Four arms spread a glass lifter's suction pads, 320 a year, each held between two parallel steel discs of 220 mm diameter whose rear one has a 124 mm opening for a 110 mm spindle flange. From the centre, a pad must be mountable at 329, 375 and 509 mm, each time on an M16 stud that crosses the arm inside a steel sleeve of 25 mm, and the arm may not reach beyond 580 mm, or it would show past the smallest pane. The worst pull is 2.35 kN on the outermost pad, square to the discs, and twice that must leave no lasting bend; the welded frame is zinc plated in a bath and works outdoors.

The arm is a cantilever that must also resist twisting, so a closed square tube suits it. At this number it is sawn from stock in S355 and drilled.

Bending peaks at the discs' edge, 110 mm from the centre: 2,350 N x 399 mm. A 45 x 45 x 3 mm tube, with 6,240 mm3, sees 150 MPa, and 300 MPa at twice the load, under the steel's 355.

It runs from 62 to 527 mm. The inner end lines up with the rear disc's opening and clears the flange by 7 mm, and 48 mm of tube lie between the discs for welding. The outer end leaves 5.5 mm of wall past the last hole.

Three 25 mm holes pass through both walls for the sleeves. Even with the sleeves ignored, the hole at 329 mm sees less stress than the discs' edge. Two 6 mm holes through the sides, at 405 and 490 mm, let the plating bath run out from between the sleeves.

The model, in OpenSCAD:

```openscad
// Arm.

$fn = 96;

ARM = 45;
ARM_WALL = 3;
ARM_R = 5;
ARM_FROM = 62;
ARM_TO = 527;
PAD_HOLES = [for (x = [329, 375, 509]) [x, 0]];
SLEEVE_D = 25;
ARM_DRAINS = [for (x = [405, 490]) [x, 0]];
DRAIN_D = 6;

module rounded(w, h, r) {
    offset(r = r)
        square([w - 2 * r, h - 2 * r], center = true);
}

module holes(points, d, z0, z1) {
    for (p = points)
        translate([p[0], p[1], z0])
            cylinder(d = d, h = z1 - z0);
}

module box_tube(w, h, wall, r, x0, x1) {
    translate([x0, 0, 0])
        rotate([90, 0, 90])
            linear_extrude(x1 - x0)
                difference() {
                    rounded(w, h, r);
                    rounded(w - 2 * wall, h - 2 * wall, r - wall);
                }
}

difference() {
    box_tube(ARM, ARM, ARM_WALL, ARM_R, ARM_FROM, ARM_TO);
    holes(PAD_HOLES, SLEEVE_D, -ARM, ARM);
    rotate([90, 0, 0])
        holes(ARM_DRAINS, DRAIN_D, -ARM, ARM);
}
```
